A crank with an adjustable throw has a frame that slides through a fixed block. Two identical ends close the frame, top and bottom. Design that end.

- Two hardened rods, 9.95 mm in diameter and 32 mm apart, must be held firmly in it.
- Midway between them runs the adjusting screw. Its 7.95 mm journal turns in the end, and its 10 mm threaded part bears against the inner face.
- A flat back plate, 12 mm thick, joins both ends. Its face lies 18 mm behind the plane of the rods.
- The block, 50 mm wide, stops against the inner face at the end of its travel.
- The load on the frame is 304 N, in any direction as the crank turns.
- Two a machine, 80 a year.

Everything that the end holds lies on one line or square to it, so a sawn piece of aluminium flat bar is enough: 50 × 30 × 12 mm. The 50 mm matches the block that stops against it. The bar reaches 18 mm behind the rods, to the back plate, and 12 mm in front of them.

The rod holes are reamed to 10 mm at 32 mm centres, because their spacing decides whether the frame slides or jams. An M4 set screw from the front locks each rod. The journal's hole is reamed to 8 mm. The end of the screw's thread bears on the ring between 8 and 10 mm. The thread's groove leaves about half of that, 14 mm², so 304 N gives 22 MPa, which plain aluminium carries at hand speed.

Two M5 threads in the rear face, in line with the rods, take the back plate. They are 9 mm deep and stop short of the rod holes.

The part in FreeCAD (millimetres):

```python
"""Cam end."""

import FreeCAD as App
import Part
from FreeCAD import Vector

PITCH = {3: 0.5, 4: 0.7, 5: 0.8, 6: 1, 8: 1.25, 10: 1.5, 12: 1.75, 16: 2, 24: 3}

PLATE = 12
CAM_W = 50
CAM_END_BACK = 18
CAM_RODS = [(-16, 0), (16, 0)]
CAM_ROD_D = 10


def tapped(body, d, depth, points, direction):
    """Blind tapped holes, drilled three pitches deeper than their thread."""
    drill = round(d - PITCH[d] + 0.01, 1)
    holes = []
    for point in points:
        holes.append(Part.makeCylinder(d / 2, depth, point, direction))
        holes.append(Part.makeCylinder(drill / 2, depth + 3 * PITCH[d], point, direction))
    return body.cut(holes)


plate = Part.makeBox(CAM_W, CAM_END_BACK + 12, PLATE, Vector(-CAM_W / 2, -12, 0))

holes = [Part.makeCylinder(CAM_ROD_D / 2, PLATE, Vector(x, y, 0)) for x, y in CAM_RODS]
holes.append(Part.makeCylinder(8 / 2, PLATE))
holes += [
    Part.makeCylinder(4 / 2, 12, Vector(x, -12, PLATE / 2), Vector(0, 1, 0))
    for x, _ in CAM_RODS
]
plate = plate.cut(holes)
plate = tapped(
    plate,
    5,
    9,
    [Vector(x, CAM_END_BACK, PLATE / 2) for x, _ in CAM_RODS],
    Vector(0, -1, 0),
)

result = plate
Part.show(result)
```
